Users of a helium compressor need to see which connection is which along the top row of its painted steel panel, so we want one label behind the whole row, 300 a year, that stands up to wiping and to hands at the fittings. Measured from the panel's centre line along the row, there is a socket with a 20 mm flange at -123 mm, fuse holders with 18 mm flanges at -80, -50, -20 and 10, and gas couplings held by hexagon nuts 19 mm across flats at 73 and 123. The panel is flat to 151 mm either side and 27 mm above the row, and another socket's flange begins 26 mm below it.

One strip places all seven legends at once, so no label can end up beside the wrong fitting. It is self-adhesive polyester film, 0.25 mm thick, which bears wiping. Laser cutting needs no die, and that suits 300 a year.

Every hole is larger than what stands in it: 21 mm round the 20 mm socket flange, 19 round the 18 mm fuse flanges, and 23 round the coupling nuts, whose corners measure 21.9 mm. The fittings therefore clamp on the steel panel. Film under a coupling nut would creep and let the nut work loose when hoses are changed.

The strip is 288 × 50 mm. Its lower edge passes the socket below by 1 mm, and its upper edge stops 2 mm before the panel's bend. Above and below the largest holes, 13.5 mm remains for the wording. The corners are rounded to 5 mm, since a sharp corner is where a label starts to peel.

The model, in CadQuery:

```python
"""Legend film."""

import cadquery as cq

ROW_Z = 309
SOCKETS = [(-123, ROW_Z), (-123, 273)]
FUSES = [(-80 + 30 * k, ROW_Z) for k in range(4)]
SUPPLY_X, RETURN_X = 73, 123
LEGEND, LEGEND_T = (288, 50), 0.25


film = cq.Workplane("XY").rect(*LEGEND).extrude(LEGEND_T).edges("|Z").fillet(5)
for d, xs in ((21, [SOCKETS[0][0]]), (19, [x for x, _ in FUSES]), (23, [SUPPLY_X, RETURN_X])):
    film = (
        film.faces(">Z")
        .workplane(origin=(0, 0, 0))
        .pushPoints([(x, 0) for x in xs])
        .hole(d)
    )

result = film
```
